This is the sliding rod of an electric cylinder in a motion platform. 180 a year.

- Lower end: screws into a flange with an M33 × 1.5 thread, 32 mm long, and stops against its face. The flange has an M5 set screw that bites into the rod's thread.
- Upper end: takes a fork's M30 × 1.5 stud, 27 mm long, with a plain 26 mm tail 11 mm beyond it. From the flange's face to the fork's shoulder is 513 mm.
- Outside: slides through a 35 mm composite bush and a wiper, in a dusty hall.
- Inside: a 25 mm screw moves in and out, its tip guided by a 26.6 mm plastic sleeve. The air it displaces must escape.
- Neither thread may work loose, at whatever angle it comes tight. The screw twists the rod with up to 30 N m.
- Force: 17 kN push or pull, and 47 kN in a rare hard stop. The whole leg is up to 1,445 mm long between its pins.

The screw sets the bore at 27 mm and the bush sets the outside, so the rod is a tube with a 4 mm wall. I turn it from cold-drawn C45 tube, then grind and hard-chrome it to run in the bush and under the wiper.

Buckling comes first. Pinned over the full 1,445 mm, it holds π² × 210,000 × 47,600 / 1,445² = 47 kN, nearly three times the working push. The hard stop reaches that figure only at full length, where it pulls on the rod and cannot buckle it.

The thinnest section is the relief behind the M33 thread, 30.7 mm over a 27 mm bore: 17,000 / 168 = 101 MPa, and 280 in the hard stop.

The rod is 544 mm long, 31 of it the lower thread, and its shoulder seats on the flange. The upper socket is 28 mm deep, so the fork seats on its shoulder too. An M4 hole 34.5 mm from the top takes a set screw that bites the stud's tail at any angle; at the lower end the flange's own set screw bites the rod. The set screws are only the second lock: flange and fork are first tightened on the rod against each other, with high-strength thread locker and to 150 N m, five times the screw's torque. A 4 mm hole just above the lower thread lets the air out.

The model, in build123d:

```python
"""Rod. z = 0 is its lower end; the flange's face lies at z = 31 and the fork's shoulder at z = 544."""

import math
from types import SimpleNamespace as Sizes
from build123d import *

RELIEF_W = 3
RELIEF_DEEP = 1.15
LEAD_IN = 0.5
ROD_END = 127
STUD = 30
STUD_L = 27
TAIL_SCREW = 4
TAIL_SCREW_AT = 34.5
SHORTEST = 1035
TUBE_Z = 250
SPIGOT_L = 8
NUT = Sizes(d=40, length=95, flange=62, t=12, flats=48, port=5, pcd=51, screw=6, screw_l=55, screwed=(45, 135, 225, 315), free=(0, 180))  # DIN 69051
BUFFER = Sizes(od=57, bore=45, length=58, seat=56.5, seat_deep=5)
BUFFER_IN = SPIGOT_L - BUFFER.seat_deep  # from the tube's end to the buffer's seat
PISTON_L = 40
PISTON_BELOW = SHORTEST - (TUBE_Z + BUFFER_IN + BUFFER.length)  # from the upper pin down to the piston's lower face
NUT_BELOW = PISTON_BELOW - PISTON_L - NUT.t  # and to the upper face of the ball nut's flange
ROD_FLANGE_L = 32
ROD_D, ROD_BORE, ROD_THREAD, ROD_THREAD_L = 34.94, 27, 33, 31  # 35 f7 once it is chromed
ROD_VENT, ROD_VENT_AT = 4, 4  # the room in the rod breathes through this, and the room under the piston through the nut's two free holes
ROD_SEAT = ROD_FLANGE_L - ROD_THREAD_L  # the rod is screwed in up to its shoulder
ROD_L = NUT_BELOW - ROD_SEAT - ROD_END
DOWN = (Align.CENTER, Align.CENTER, Align.MAX)


def bevelled(points):
    """An outline's corners; a third number chamfers that corner."""
    out = []
    for k, (x, y, *size) in enumerate(points):
        if not size:
            out.append((x, y))
            continue
        for other in (points[k - 1], points[(k + 1) % len(points)]):
            way = math.dist((x, y), other[:2])
            out.append((x + (other[0] - x) * size[0] / way, y + (other[1] - y) * size[0] / way))
    return out


def half_section(points):
    """The sketch of a turned piece, from (radius, z) corners."""
    with BuildSketch(Plane.XZ) as sketch:
        Polygon(*bevelled(points), align=None)
    return sketch.sketch


def blind(d, depth, lead_in=0):
    Cylinder(d / 2, depth, align=DOWN, mode=Mode.SUBTRACT)
    if lead_in:
        Cone(d / 2, d / 2 + lead_in, lead_in, align=DOWN, mode=Mode.SUBTRACT)


ROD_SOCKET = STUD_L + 1  # depth of the thread for the fork
ROD_PROFILE = [(ROD_BORE / 2, 0, LEAD_IN), (ROD_THREAD / 2, 0, 1), (ROD_THREAD / 2, ROD_THREAD_L - RELIEF_W), (ROD_THREAD / 2 - RELIEF_DEEP, ROD_THREAD_L - RELIEF_W),
               (ROD_THREAD / 2 - RELIEF_DEEP, ROD_THREAD_L), (ROD_D / 2, ROD_THREAD_L), (ROD_D / 2, ROD_L, LEAD_IN), (STUD / 2, ROD_L),
               (STUD / 2, ROD_L - ROD_SOCKET), (STUD / 2 + 0.25, ROD_L - ROD_SOCKET), (STUD / 2 + 0.25, ROD_L - ROD_SOCKET - RELIEF_W), (ROD_BORE / 2, ROD_L - ROD_SOCKET - RELIEF_W)]
ROD_HOLES = [(TAIL_SCREW, ROD_L - TAIL_SCREW_AT), (ROD_VENT, ROD_THREAD_L + ROD_VENT_AT)]  # through one wall: across, and how far along

with BuildPart() as rod:
    revolve(half_section(ROD_PROFILE), Axis.Z)
    for across, along in ROD_HOLES:
        with Locations(Pos(ROD_D / 2, 0, along) * Rot(0, 90, 0)):
            blind(across, ROD_D / 2)

result = rod.part
```
